On each side of an underwater vehicle a lamp must hang from a 15 mm plastic frame and be set by hand before a dive, from 30° down to 45° up. Measure forward and up from an M6 x 30 screw that comes inward through the frame. A blind hole 6.1 mm wide and 8 mm deep lies in the frame's inner face, 20 mm below that screw. The frame has an opening that begins 14 mm aft of the screw; hands and keys reach through it. The lamp's clamp uses two M6 threads 14 mm apart, one to turn about and one to lock, the second straight above the first when the beam is level. Washers are up to 12.5 mm wide. Lamp and clamp weigh 0.5 kg, and their middle lies 41 mm inboard of the clamp's foot. Snatches reach 3 g in sea water. One part should serve both sides; 120 a year.

A flat plate with only through holes can be used on either side. I rout it from 12 mm acetal, which takes the frame's M6 thread directly.

One screw alone would let the plate turn, so a 6 mm dowel is pressed in 20 mm below it and enters the frame's hole.

The pivot lies 29 mm aft. The locking screw runs in a curved slot of 14 mm radius about it, from 60° to 135° above the forward direction. Those 75° are the range asked for, and the slot's ends are the stops. At the front end the lock's 12 mm washer reaches to 16 mm aft, 2 mm clear of the frame's edge.

The outline, 62 x 52 mm, leaves more than 5 mm round the slot. A snatch gives 15 N × 41 mm = 0.6 N m, which is little for a plate this thick.

The part in CadQuery (millimetres):

```python
"""Lamp arm."""

import math

import cadquery as cq

CLEAR = {2: 2.4, 2.5: 2.7, 3: 3.4, 4: 4.5, 5: 5.5, 6: 6.6, 8: 9, 10: 10.5}
GRIP = 0.1  # holes in plastic are this much under the metal that is pressed into them
BOW_LAMP_DIP = 30
BOW_LAMP_BACK = 29
BOW_LAMP_RISE = 45
AIM_PIN = (6, 16)
AIM_HOLE = 6.1
LAMP_ARM_T = 12
LAMP_ARM_PIN = 20
LOCK_R = 14

LAMP_ARM_SCREW, LAMP_ARM_DOWEL, AIM_RANGE = (-BOW_LAMP_BACK, 0), (0, -LAMP_ARM_PIN), BOW_LAMP_DIP + BOW_LAMP_RISE


def around_screw(radius, angle):
    """The point at a radius and an angle (degrees) about the lamp arm's screw."""
    a = math.radians(angle)
    return (LAMP_ARM_SCREW[0] + radius * math.cos(a), LAMP_ARM_SCREW[1] + radius * math.sin(a))


arm = (
    cq.Workplane("XY")
    .moveTo(-21, -3)
    .rect(62, 52)
    .extrude(LAMP_ARM_T)
    .edges("|Z and >X")
    .fillet(8)
    .edges("|Z and <X")
    .fillet(20)
)

# the curved slot for the locking screw
start = 90 - BOW_LAMP_DIP
middle, end = start + AIM_RANGE / 2, start + AIM_RANGE
inner, outer = LOCK_R - CLEAR[6] / 2, LOCK_R + CLEAR[6] / 2
slot = (
    cq.Workplane("XY")
    .moveTo(*around_screw(outer, start))
    .threePointArc(around_screw(outer, middle), around_screw(outer, end))
    .tangentArcPoint(around_screw(inner, end), relative=False)
    .threePointArc(around_screw(inner, middle), around_screw(inner, start))
    .tangentArcPoint(around_screw(outer, start), relative=False)
    .close()
    .extrude(LAMP_ARM_T)
)
arm = arm.cut(slot)

arm = arm.faces(">Z").workplane(origin=(0, 0, 0)).hole(6)
for hole, diameter in ((LAMP_ARM_SCREW, AIM_HOLE), (LAMP_ARM_DOWEL, AIM_PIN[0] - GRIP)):
    arm = arm.faces(">Z").workplane(origin=(0, 0, 0)).pushPoints([hole]).hole(diameter)

result = arm
```
